Main body of the left half of hand-held binoculars, used outdoors; 50,000 a year. Millimetres from the hinge axis, z from the front face; rear face at 51.

Hinge, mirrored at both ends: a pivot with a 13 journal seats 5.55 deep, then a 12 x 0.5 thread to 9. It traps the other half's knuckle, 20 across, up to 4.35 thick, flush with the end. Fold −3° to +40°; stops take 6.8 N·m. A 36.6 wheel fills z 10.5 to 40.8.

Eyepiece tube: 28 x 0.5 at (29.4, 24.8), rear.
Prism shelf, seat z 20: M2.5 at (51.3, 41.6), (63.2, 44.3), (48.2, −4.1).
Front cover: M2 at (76.1, 18.2), (38.5, 41.9), (20.7, 6.6).
Rear cover: M1.6 at (72.0, 24.3), (32.0, 7.4).
Prisms: 47.5 x 28 centred (55.5, 20.2), at 50°; 43 x 20 at (38.2, 17.4), 140°.
Adjusting keys cross the wall at (62.8, 0.5, 30) and, slanting 50°, (51.9, 48.0, 7).
Neck strap: 8 wide.
Grip skin: rubber, glued round the outer wall, z 1.2 to 49.8.

The shape is a deep box with two hinge arms, wanted in large numbers and with fine threads in thin knuckles, so it is die-cast in A380 aluminium and painted. The wall is 1.8 mm and the rear deck 2 mm. The front is open, so the prism shelf goes in from there.

Each arm is 9 mm thick at the hinge. Its knuckle takes the inner 4.35 mm and leaves at least 0.3 mm of air to the other half's. Shoulders from 10.3 to 11.8 mm radius stop the fold; 6.8 N·m puts about 615 N on them, shared by both arms.

The pivot seats and threads are cut after casting, and both ends are placed from the deck, so the casting's height does not shift them. Screw bosses hang from the deck and run into the wall, which stiffens them. The key holes are drilled square to the wall. The front one is 4.5 mm wide because its key passes at a slant; the rear one is 2.5. A slotted lug at the rear edge takes the strap.

CAD program (CadQuery, mm):

```python
"""Left housing."""

import cadquery as cq
from math import cos, radians, sin, sqrt, tan


def at(x, y, z=0, turn=0):
    """A place, turned about its z."""
    return cq.Location((x, y, z), (0, 0, 1), turn)


PITCH = {1.6: 0.35, 2: 0.4, 2.5: 0.45, 3: 0.5}
PORRO_AT, PORRO_TURN, PORRO_STEP = (47, 10), 50, 23
PORRO = at(*PORRO_AT, 0, PORRO_TURN)
EYE = cq.Vector(*(PORRO * at(0, PORRO_STEP)).toTuple()[0])
BODY_H = 51
WALL, DECK = 1.8, 2
LOBES_LOW = [(0, PORRO_STEP, 18), (1.5, -2, 20), (PORRO_STEP, 0, 23.3)]
LOBES_HIGH = [(0, PORRO_STEP, 17), (0, 0, 17), (21.2, 3, 17.8)]
BULGES = (600, 150, 200)
ARM_T = 9
ARM_TAPER = 0.6
KNUCKLE_D = 20
KNUCKLE_T = 4.35
KNUCKLE_GAP = 0.3
ARM_ROOT, ARM_BLEND, SHOULDER_R = (36.5, -2.8), (10.6, 14.3, 4), 11.8
FOLD_OPEN, FOLD_SHUT = 40, 3  # eye spacing 72 to 57.5
JOURNAL_D = 13
PIVOT_THREAD = 12
PILOT_H = 0.9
STEM_SHOULDER = KNUCKLE_T + KNUCKLE_GAP + PILOT_H
TUBE_THREAD, COLLAR_H = 28, 4.4
LUG_AT, LUG_W, LUG_T = (33.5, 15.9, 44), 16.5, 3.6  # strap lug
REAR_SCREWS = [(27, -10, -65), (-11.6, 9.8, 180)]  # u, v, and the way to the nearest wall
SHELF_SCREWS, SHELF_THREAD = [(27, 17, 45), (36.7, 9.6, 35), (-10, -10, 225)], 2.5
FRONT_SCREWS, EAR_SCREW = [(25, -17, -85), (19, 27, 45)], (-19.5, 18, 0)  # the third goes into the root of the hinge arm
REAR, FRONT = 0, 1
SHELF_Z = 17
SHELF_T = 3
PRISM_ENDS = {REAR: (10.5, 14), FRONT: (10, 10)}  # radii; the rear prism is wider where the objective's cone enters it
TILT_AT = {REAR: (0.25, 261), FRONT: (0.9, 90)}
TILT_H = 10
KEY_HOLES, KEY_DEPTH = {REAR: (2.5, 7, 0), FRONT: (4.5, 22.3, 50)}, 6  # diameter, the wall's distance from the glass, and its slant to the key
DOWN = cq.Location((0, 0, 0), (1, 0, 0), 180)


def polar(r, angle):
    return r * cos(radians(angle)), r * sin(radians(angle))


def turned(*corners):
    """A body of revolution from its (radius, height) corners."""
    return cq.Workplane("XZ").polyline(corners).close().revolve(360, (0, 0, 0), (0, 1, 0))


def drafted(section, height, taper):
    """A prism on a sketch, with sharp corners; a positive taper narrows it."""
    foot = section.reset().faces().val().outerWire()
    end = foot.offset2D(-abs(height) * tan(radians(taper)), "intersection")[0]
    return cq.Solid.makeLoft([foot, end.translate(cq.Vector(0, 0, height))], True)


def tapped(d, depth):
    """A blind tapped hole, downward from the origin."""
    core, floor = (d - PITCH[d]) / 2, -depth - 2 * PITCH[d]
    return turned((0, 0), (d / 2, 0), (d / 2, -depth), (core, -depth), (core, floor), (0, floor - 0.6 * core))


def radial(turn, r, z):
    """A place at radius r whose z points outward."""
    return at(0, 0, 0, turn) * cq.Location((r, 0, z), (0, 1, 0), 90)


def outline(lobes, z, grow=0):
    """The housing's section: three lobes joined by shallow arcs."""
    circles, flanks = [(cq.Vector(u, v, z), r + grow) for u, v, r in lobes], []
    for (a, ra), (b, rb), bulge in zip(circles, circles[1:] + circles[:1], BULGES):
        big, span, way = bulge + grow, (b - a).Length, (b - a).normalized()
        along = ((big - ra) ** 2 - (big - rb) ** 2 + span**2) / (2 * span)
        centre = a + way * along + cq.Vector(-way.y, way.x, 0) * sqrt((big - ra) ** 2 - along**2)
        flanks.append([centre + (p - centre).normalized() * big for p in (a, (a + b) * 0.5, b)])
    edges = []
    for (centre, r), before, flank in zip(circles, flanks[-1:] + flanks, flanks):
        crown = centre + (flank[0] - before[2]).cross(cq.Vector(0, 0, 1)).normalized() * r
        edges += [cq.Edge.makeThreePointArc(before[2], crown, flank[0]), cq.Edge.makeThreePointArc(*flank)]
    return cq.Wire.assembleEdges(edges).moved(PORRO)


def lobes_at(z):
    return [[a + (b - a) * z / BODY_H for a, b in zip(low, high)] for low, high in zip(LOBES_LOW, LOBES_HIGH)]


def hull(grow=0, low=0, high=BODY_H):
    return cq.Workplane(obj=cq.Solid.makeLoft([outline(lobes_at(z), z, grow) for z in (low, high)], True))


def arm_outline():
    x, y, blend = ARM_BLEND
    corners = [
        (0, 0),
        polar(SHOULDER_R, FOLD_OPEN / 2 - 90),
        ARM_ROOT,
        (EYE.x, EYE.y),
        (x, y),
        (x, y - blend),
        polar(SHOULDER_R, 90 - FOLD_SHUT / 2),
        (0, 0),
    ]
    return (
        cq.Sketch()
        .polygon(corners)
        .circle(KNUCKLE_D / 2)
        .push([(x, y)])
        .circle(blend, mode="s")
        .reset()
        .clean()
    )


def arm_gap():
    """The room between the hinge arms, which narrows toward the housing."""
    lower = [(x, ARM_T + ARM_TAPER * x / ARM_ROOT[0]) for x in (-40, 40)]
    upper = [(x, BODY_H - z) for x, z in lower[::-1]]
    return cq.Workplane("XZ").polyline(lower + upper).close().extrude(60, both=True)


def hinge_arms():
    """The left half has the inner knuckles. Their shoulders stop the fold."""
    room, high = KNUCKLE_D / 2 + 0.25, KNUCKLE_T + KNUCKLE_GAP
    top = ARM_T + ARM_TAPER
    return (
        cq.Workplane(obj=drafted(arm_outline(), -top, 1.5).moved(at(0, 0, top)))
        .cut(arm_gap())
        .cut(turned((0, 0), (room + 0.1, 0), (room, high), (0, high)))
        .mirror("XY", (0, 0, BODY_H / 2), union=True)
    )


def boss(u, v, way, d, low):
    """A screw boss that hangs from the deck and runs into the wall."""
    section = cq.Sketch().push([(5, 0)]).slot(10, d)
    return drafted(section, BODY_H - low, -1).moved(PORRO * at(u, v, low, way))


def housing_room():
    room = hull(-WALL, -1, BODY_H - DECK).faces(">Z").edges().fillet(0.8)
    room = room.cut(cq.Solid.makeCone(16.8, 17.1, COLLAR_H, EYE + cq.Vector(0, 0, BODY_H - COLLAR_H)))
    for screws, d, low in ((REAR_SCREWS, 4.4, BODY_H - 7), (SHELF_SCREWS, 2 * SHELF_THREAD, SHELF_Z + SHELF_T), (FRONT_SCREWS, 4.4, -1)):
        for screw in screws:
            room = room.cut(boss(*screw, d, low))
    # window for cleaning the rear prism
    window = drafted(cq.Sketch().push([(10, -2)]).slot(16, 12), DECK, 3)
    return room.union(window.moved(PORRO * at(0, 0, BODY_H - DECK)))


def housing_holes():
    """Place (z points out of the metal), thread and its depth."""
    return [
        *[(PORRO * at(u, v, BODY_H), 1.6, 5) for u, v, _ in REAR_SCREWS],
        *[(PORRO * at(u, v, SHELF_Z + SHELF_T) * DOWN, SHELF_THREAD, 6) for u, v, _ in SHELF_SCREWS],
        *[(PORRO * at(u, v, 0) * DOWN, 2, 6.5) for u, v, _ in [*FRONT_SCREWS, EAR_SCREW]],
    ]


def shelf_faces():
    """The prism frame on the shelf's rear face, and turned over on its front face."""
    rear = PORRO * at(0, 0, SHELF_Z + SHELF_T)
    return [rear, rear * at(0, 0, -SHELF_T) * DOWN * at(0, 0, 0, -90)]


def lug_place():
    """The strap lug's underside, which slopes for the slide that forms it; x points away from the wall."""
    u, v, way = LUG_AT
    return PORRO * at(u, v, BODY_H - LUG_T, way) * cq.Location((0, 0, 0), (0, 1, 0), -2)


def strap_lug():
    plate = cq.Sketch().push([(2.25, 0)]).rect(10.5, LUG_W).reset().vertices(">X").fillet(4)
    slit = cq.Sketch().push([(2.8, 0)]).rect(2.4, LUG_W - 6).reset().vertices().fillet(1)
    return (
        cq.Workplane(obj=drafted(plate, LUG_T + 0.5, 4).moved(lug_place()))
        .cut(drafted(slit, LUG_T + 0.5, -4).moved(lug_place()))
        .intersect(cq.Workplane().box(400, 400, BODY_H, centered=(True, True, False)))
    )


def prism_end(k, end, turn, z=0, out=0):
    """A place on a prism's side, whose z points outward; end runs from 0 to 1 between the centres of its round ends."""
    first, second = PRISM_ENDS[k]
    return at(end * PORRO_STEP, 0) * radial(turn, first + (second - first) * end + out, z)


def tilt_place(k, out=0):
    """Where a prism's adjusting screw, carried by the shelf, meets the glass, or a point that far out along the screw's axis."""
    return shelf_faces()[k] * prism_end(k, *TILT_AT[k], TILT_H, out)


def key_holes():
    """Place and diameter of the holes to the tilt screws. They are drilled square to the wall, and wide enough for a key that passes at a slant."""
    return [(tilt_place(k, out) * cq.Location((0, 0, 0), (1, 0, 0), slant), d) for k, (d, out, slant) in KEY_HOLES.items()]


def housing_casting():
    return hull().union(hinge_arms()).union(strap_lug()).cut(housing_room())


def hinge_bore():
    """The left knuckles have a pilot and a thread for each pivot."""
    journal, thread = JOURNAL_D / 2, PIVOT_THREAD / 2
    half = [(journal, 0), (journal, STEM_SHOULDER), (thread, STEM_SHOULDER)]
    return turned((0, 0), *half, *[(r, BODY_H - z) for r, z in half[::-1]], (0, BODY_H))


housing = housing_casting().cut(hinge_bore())
housing = housing.cut(cq.Solid.makeCylinder(TUBE_THREAD / 2, COLLAR_H, EYE + cq.Vector(0, 0, BODY_H - COLLAR_H)))
for place, d, depth in housing_holes():
    housing = housing.cut(cq.Workplane(obj=tapped(d, depth).val().moved(place)))
for place, d in key_holes():  # closed by the skin
    housing = housing.cut(cq.Workplane(obj=cq.Workplane().cylinder(KEY_DEPTH, d / 2).val().moved(place)))

result = housing
```
